- When a hatch on a pool robot is unlatched, this sprung pin pushes its edge up by at least 7 mm, far enough for a finger.
- All heights are from the plate on which the spring stands.
- Guide tube: bore 8.4 mm at the plate, narrowing to 7.6 mm at height 30. There a lip 2 mm thick closes it, with a 5.2 mm hole.
- Spring: 6.6 mm outside, 0.5 mm wire, 20 mm long with the hatch shut, pushing with 3 N.
- Underside of the shut hatch: height 41.7 mm. A hand may press it 0.5 mm lower.
- Goes in from below, before the plate. Works wet, with no grease.
- 200,000 a year.

Acetal slides wet without grease, and a stem with one flange is an easy moulding, parted round the flange's middle.

The flange's underside sits at height 20, where the spring wants it. It is 2 mm thick, so it travels 30 − 22 = 8 mm before it meets the lip. At 7.3 mm across it clears the narrow end of the tube by about 0.15 mm a side. The upper stem, 4.9 mm at most, clears the hole in the lip by the same amount, so the pin is guided at two places.

The lower stem is 4.7 mm at most and runs inside the spring's 5.6 mm bore to keep it straight. It ends 0.5 mm above the plate, which gives the hatch its extra sink and then a firm stop. The upper end is coned to a small flat.

One side of the flange is cut to a flat. The gate sits there, so its stub cannot scrape the tube.

The model, in build123d:

```python
"""Plunger. It lifts the hatch's edge far enough for a finger once the hatch is unlatched.
z = 0 is the flange's underside, which sits 20 mm above the spring's plate with the hatch shut."""

from build123d import *

PLUNGER_Z = 220
PLUNGER_SPARE = 0.5
DUCT_Z = 200


def slab(x0, x1, y0, y1, z0, z1):
    return Solid.make_box(abs(x1 - x0), abs(y1 - y0), abs(z1 - z0), Plane((min(x0, x1), min(y0, y1), min(z0, z1))))


def turned(points):
    """Revolves a half section of (radius, z) in the piece that is being built."""
    with BuildSketch(Plane.XZ) as section:
        Polygon(*points, align=None)
    revolve(section.sketch, Axis.Z)


def cut(*solids):
    add(list(solids), mode=Mode.SUBTRACT)


foot, tip = DUCT_Z + PLUNGER_SPARE - PLUNGER_Z, 21.7
with BuildPart() as part:
    turned([(0, foot), (1.7, foot), (2.1, foot + 0.5), (2.35, 0), (3.65, 0), (3.65, 2), (2.45, 2), (2.2, tip - 1), (0.6, tip), (0, tip)])
    cut(slab(3.1, 4, -4, 4, -1, 3))  # a flat keeps the gate's vestige off the tube

result = part.part
```
